Small rollers press a robot's tread onto the floor, and each turns on two ball bearings round a standing axle, which is the part wanted here. Taking the inside face of one cheek as zero, the other cheek's is at 36 mm; both are 4 mm thick, with a 6.6 mm hole for an M6 screw. The bearings have a 12.7 mm bore, are 7.94 mm wide and have inner rings 19.4 mm across; they lie from 3.43 to 11.37 mm and from 24.63 to 32.57 mm, with loose 3.33 mm rings between them and the cheeks. When the robot lands on a single roller, that roller may take 1,500 N. Four are needed a year.

The bearings need something to sit against on their inner sides, and the cheeks need a spacer between them. One stepped pin does both. It is turned from 15 mm 7075-T6 bar, with a 12.68 mm seat 11.37 mm long at each end. The 15 mm middle forms the two shoulders and touches only the inner rings.

The seats are 0.02 mm under the bore, so the bearings slide on by hand. The loose rings leave 0.1 mm of end float at each side, so tightening the screws clamps the axle and not the bearings.

At 36 mm long, the pin is simply tapped M6 right through, which serves both screws.

In a landing each bearing passes on 750 N about 7.4 mm from a cheek. That is 5.6 N m over 190 mm³, counting the threaded hole, or about 29 MPa.

CAD program (CadQuery, mm):

```python
"""Road axle."""

import cadquery as cq

EDGE = 0.5
FR8 = (28.575, 7.94, 31.12, 1.57, 19.4)
FLANGE = FR8[3]
TRACK_GAP = 62
PULLEY_W = 52
AXLE_D = 12.68
AXLE_BODY = 15
SPACER_L = (TRACK_GAP - PULLEY_W) / 2 - FLANGE
POST_L = 36

AXLE_SEAT = (AXLE_D, SPACER_L + FR8[1])
d = AXLE_BODY
length = POST_L
thread = 6
seat = AXLE_SEAT

body = (
    cq.Workplane("XY")
    .workplane(offset=seat[1])
    .circle(d / 2)
    .extrude(length - 2 * seat[1])
)

result = (
    cq.Workplane("XY")
    .circle(seat[0] / 2)
    .extrude(length)
    .faces("<Z or >Z")
    .edges()
    .chamfer(EDGE)
    .union(body)
    .faces(">Z")
    .workplane(origin=(0, 0, length))
    .hole(thread)
)
```
